The camera ball on our drone is 96 mm across. Its middle turns; its two sides stand still and need closing, with one design for both. Datum: the ball's centre, z outward along the turning axis.

The turning part ends at z 27.7. The fixed cheek is a flat disc of radius 25.3 with its outer face at z 38, and has pilots for four 1.7 x 5 thread-forming screws, heads 3.2 across, on radius 22 at 45°. The cheek hangs on a band 22 wide, which comes in from +y and starts at y 22.5.

Inside, clear a flange of radius 16 up to z 42.5 and screw heads, whose tops reach z 44.8 at radius 9. The outside should carry on the ball's shape. Only wind and knocks load it. Outdoors, painted to match, 300 a year.

A spherical shell with posts inside is easy in sintered PA12 and needs no mould; it is painted afterwards. The outside has the ball's radius, 48, and starts at z 28.5, which leaves 0.8 mm to the turning part.

The screw heads inside set the wall. At 1.6 mm the inner surface is at z 45.5 over them and clears them by 0.7; a 2.5 mm wall would touch.

Four posts, 6 across, reach down to the cheek at z 38. The screws sit on 1.2 mm of nylon in 3.6 recesses, so their heads stay below the surface and most of their thread is left for the cheek. A notch 22.6 wide from y 22.3 lets the band in with 0.3 a side. Two shallow ring grooves, 0.4 deep, mark the outside.

The model, in OpenSCAD:

```openscad
// Side cap. z along the pitch axis from the ball's centre; the notch at +y lets the yoke in.

$fn = 180;
eps = 0.01;

TAPPER_BOSS = 6;
SMALL_CLEAR = 2;
SMALL_HEAD = 3.6;
PRINT_PLAY = 0.2;
GM_WALL = 4;
BALL_R = 48;
BALL_WALL = 1.6;
YOKE_W = 22;
CHEEK_X = 34;
CHEEK_T = GM_WALL;
NOTCH_Z = 22.5;
CAP_FROM = 28.5;
CAP_SCREW_R = 22;
CAP_SEAT = 1.2;
CAP_RINGS = [23, 11];
CAP_RING_W = 1.2;
CAP_RING_DEPTH = 0.4;
CAP_SCREWS = [for (a = [45, 135, 225, 315]) CAP_SCREW_R * [cos(a), sin(a)]];

seat = CHEEK_X + CHEEK_T;

// A round boss or hole from z0 to z1.
module disc(d, z0, z1) {
    translate([0, 0, z0])
        cylinder(d = d, h = z1 - z0);
}

// The part of a ball above z0.
module dome(r, z0) {
    rotate_extrude()
        intersection() {
            circle(r);
            translate([0, z0])
                square(r + 1);
        }
}

module at_screws() {
    for (p = CAP_SCREWS)
        translate(p)
            children();
}

module room() {
    difference() {
        dome(BALL_R - BALL_WALL, CAP_FROM - eps);
        at_screws()
            disc(TAPPER_BOSS, seat, BALL_R);
    }
}

module rings() {
    rotate_extrude()
        difference() {
            for (d = CAP_RINGS)
                translate([d / 2 - CAP_RING_W, seat])
                    square([CAP_RING_W, BALL_R + 1 - seat]);
            circle(BALL_R - CAP_RING_DEPTH);
        }
}

module notch() {
    w = YOKE_W + 3 * PRINT_PLAY;
    translate([-w / 2, NOTCH_Z - PRINT_PLAY, CAP_FROM - eps])
        cube([w, BALL_R, BALL_R - CAP_FROM + 2 * eps]);
}

difference() {
    dome(BALL_R, CAP_FROM);
    room();
    rings();
    notch();
    at_screws() {
        disc(SMALL_CLEAR, seat - eps, BALL_R);
        disc(SMALL_HEAD, seat + CAP_SEAT, BALL_R);
    }
}
```
